A carbon boom hangs under the right wing, and the gap between them needs a filler that also carries the boom's connector. Heights are above the boom's axis; stations run back from the nose.

- Boom: 40 mm diameter. On top it has a slot of 39 x 13 mm at station 522, through which leads come up.
- Wing: chord plane at 35, underside about 12 mm below it at the deepest, edges at stations 405 and 636. It tapers outboard. A window of 15 x 55 mm is open at station 522.
- Two bolts run in metal bushes, 10 mm outside, at stations 440 and 560. The bushes carry the preload and the rotors' thrust up to height 26.
- Connector plug: flange 53 x 12.5 with its back at height 26, body 10.7 x 41.3 reaching 4 below, holes 47 apart. It mates upward as the boom is bolted on.

The saddle itself sees only plugging forces, vibration and a 22 m/s airstream. 100 a year.

Since the bushes take the bolts' load, the saddle is free to be light. It only has to fit two curved surfaces, hold a plug and shed air. I sinter it in PA12 and paint it.

In plan it is a boat, 36 mm wide, from station 410 to 626, within the wing's edges. The top is cut to the wing's tapering underside and the bottom to the tube, so it follows both. The walls are 2 mm. It stays solid round the two bushes and the connector.

At station 522 a pedestal of 14 x 54 mm rises through the wing's window to height 26, where the plug's flange must sit. A recess takes the plug's body, and two 1.76 mm holes take its tapping screws.

Below, a collar with a 1.1 mm wall reaches down through the tube's slot. Without it the leads would chafe on the cut carbon edge. The bush holes are 10.3 mm, so the bushes pass freely and set the boom's position themselves.

The saddle must not keep the bushes from their load. With a clearance of only 0.03 mm under the wing it could, since sintering can add 0.2 mm, and paint and glue another 0.15. It would then meet the wing first, take the bolts' preload and creep until they slacken. So the top lies 0.4 mm below the wing all over, with the pedestal left at height 26, and a bead of silicone closes the gap. The bottom leaves 0.15 mm round the tube for glue, which then doesn't lift the plug. The lower top also frees the rear end of the plug's seat, where a close one would stand about 0.15 mm too high.

CAD program (CadQuery, mm):

```python
"""Right saddle. Between a boom and the wing, about the boom's axis."""

import math
import cadquery as cq


class Panel:
    """A straight tapered surface. Each pair holds at the root and at the tip."""

    def __init__(self, root, tip, lead, trail, up, down):
        self.root = root
        self.tip = tip
        self.lead = lead  # station of the leading edge
        self.trail = trail  # station of the trailing edge
        self.up = up  # height of the crest above the chord
        self.down = down  # depth below it

    def at(self, pair, x):
        return pair[0] + (pair[1] - pair[0]) * (x - self.root) / (self.tip - self.root)


RIGHT, LEFT = UPPER, LOWER = 1, -1
SIDES = (RIGHT, LEFT)
GAP = 0.15  # glue line behind a skin; play a side in a sintered or laser-cut hole
CREST, EDGE, WEDGE, WEDGE_ANGLE = 0.3, 0.6, 41, 5.5  # aerofoil: crest at this share of the chord; half thickness, length and half angle of its straight tail
WING_Z = 266
WING = Panel(119, 1345, (388, 466), (645, 602), (24, 11), (14, 7))
DSUB_HOLES = 47
DSUB_REAR = (41.3, 10.7)
DSUB_CUT = (43, 12)
DSUB_BACK = 4
BOOM_X = 387
BOOM_Z = 231
BOOM_D = 40
BOOM_BOLTS, BOOM_LEAD_AT, BOOM_SLOT, BUSH = (440, 560), 522, (39, 13), (10, 13, 1.5)
SADDLE, SADDLE_HALF, SADDLE_FOOT = (410, 626), 18, 12
SADDLE_GAP = 0.4  # under the wing, so that the bushes meet their posts first; silicone closes it
BOOM_SEAT = -9
PEDESTAL = (14, 54)
COLLAR_WALL = 1.1
SLOPE = math.tan(math.radians(WEDGE_ANGLE))


def steps(a, b, count):
    return [a + (b - a) * k / count for k in range(count + 1)]


def curve_through(points):
    return cq.Edge.makeSpline(points, parameters=list(range(len(points))))


def wedge(ahead):
    """Half thickness of an aerofoil's straight tail."""
    return EDGE + SLOPE * ahead


def nose(t, top, inset):
    """Height on a four-digit NACA nose; t is the root of the share of the way to the crest. An inset nose is sharper, which keeps a wall even."""
    naca = lambda u: 0.2969 * math.sqrt(u) - 0.126 * u - 0.3516 * u ** 2 + 0.2843 * u ** 3 - 0.1015 * u ** 4
    return top * naca(CREST * t * t) / naca(CREST) - 1.3 * inset * t * (1 - t) ** 2


def foil_sizes(p, x, side, inset):
    """Stations of the leading edge, the crest and the start of the straight tail; then the heights of the last two."""
    lead, trail = p.at(p.lead, x), p.at(p.trail, x)
    return lead + inset, lead + CREST * (trail - lead), trail - WEDGE, p.at(p.up if side > 0 else p.down, x) - inset, wedge(WEDGE) - inset


def surface(p, x, side, inset=0):
    """Three edges from the leading edge aft."""
    at = lambda s, z: cq.Vector(x, -s, z)
    lead, crest, tail, top, low = foil_sizes(p, x, side, inset)
    third, end = (tail - crest) / 3, at(tail + WEDGE, side * (wedge(0) - inset))
    return [curve_through([at(lead + (crest - lead) * t * t, side * nose(t, top, inset)) for t in steps(0, 1, 8)]),
            cq.Edge.makeBezier([at(crest, side * top), at(crest + third, side * top), at(tail - third, side * (low + SLOPE * third)), at(tail, side * low)]),
            cq.Edge.makeLine(at(tail, side * low), end)]


def foil(p, x, inset=0):
    """A whole aerofoil as a closed wire."""
    upper, lower = (surface(p, x, side, inset) for side in (UPPER, LOWER))
    return cq.Wire.assembleEdges([*upper, cq.Edge.makeLine(upper[-1].endPoint(), lower[-1].endPoint()), *lower[::-1]])


SADDLE_TOP = WING_Z + BOOM_SEAT - BOOM_Z


def boat(less):
    front, rear, half = -SADDLE[0] - less, -SADDLE[1] + 4 * less, SADDLE_HALF - less
    return (
        cq.Workplane("XY", origin=(0, 0, SADDLE_FOOT))
        .moveTo(0, front)
        .bezier([(0, front), (half, front), (half, front - 30)])
        .lineTo(half, rear + 55)
        .bezier([(half, rear + 55), (half, rear + 25), (1.2, rear)])
        .lineTo(-1.2, rear)
        .bezier([(-1.2, rear), (-half, rear + 25), (-half, rear + 55)])
        .lineTo(-half, front - 30)
        .bezier([(-half, front - 30), (-half, front), (0, front)])
        .close()
    )


def lead_plane(z):
    return cq.Workplane("XY", origin=(0, -BOOM_LEAD_AT, z))


wing = cq.Solid.makeLoft([foil(WING, x, -SADDLE_GAP) for x in (BOOM_X - 25, BOOM_X, BOOM_X + 25)]).moved(cq.Location(cq.Vector(-BOOM_X, 0, WING_Z - BOOM_Z)))
bosses = [*((s, 8) for s in BOOM_BOLTS), (BOOM_LEAD_AT, PEDESTAL[1] / 2 + 1)]

pocket = boat(2).extrude(30)
for s, half in bosses:
    pocket = pocket.cut(cq.Workplane("XY", origin=(0, -s, 0)).rect(40, 2 * half).extrude(50))

tube = cq.Workplane("XZ").circle(BOOM_D / 2 + GAP).extrude(SADDLE[1] + 10)  # a glue line off the tube
bushes = cq.Workplane("XY").pushPoints([(0, -s) for s in BOOM_BOLTS]).circle(BUSH[0] / 2 + GAP).extrude(40)

part = boat(0).extrude(WING_Z - BOOM_Z - SADDLE_FOOT).cut(pocket).cut(cq.Workplane(obj=wing)).cut(tube).cut(bushes)

# carries the boom's plug into the wing
pedestal = lead_plane(SADDLE_TOP).rect(*PEDESTAL).extrude(BOOM_D / 2 + 1 - SADDLE_TOP).edges("|Z").fillet(2)
# guards the leads from the edge of the tube's slot
collar = lead_plane(BOOM_D / 2 + 1).slot2D(*(size - 0.4 for size in BOOM_SLOT), 90).extrude(-4.5)
part = part.union(pedestal).union(collar)

leads = lead_plane(SADDLE_TOP + 1).slot2D(*(size - 0.4 - 2 * COLLAR_WALL for size in BOOM_SLOT), 90).extrude(-15)
plug = lead_plane(SADDLE_TOP - DSUB_BACK - 0.3).rect(DSUB_REAR[1] + 0.6, DSUB_CUT[0]).extrude(10).edges("|Z").fillet(2)
screws = lead_plane(SADDLE_TOP).pushPoints([(0, k * DSUB_HOLES / 2) for k in SIDES]).circle(0.88).extrude(-8)

result = part.cut(leads).cut(plug).cut(screws)
```
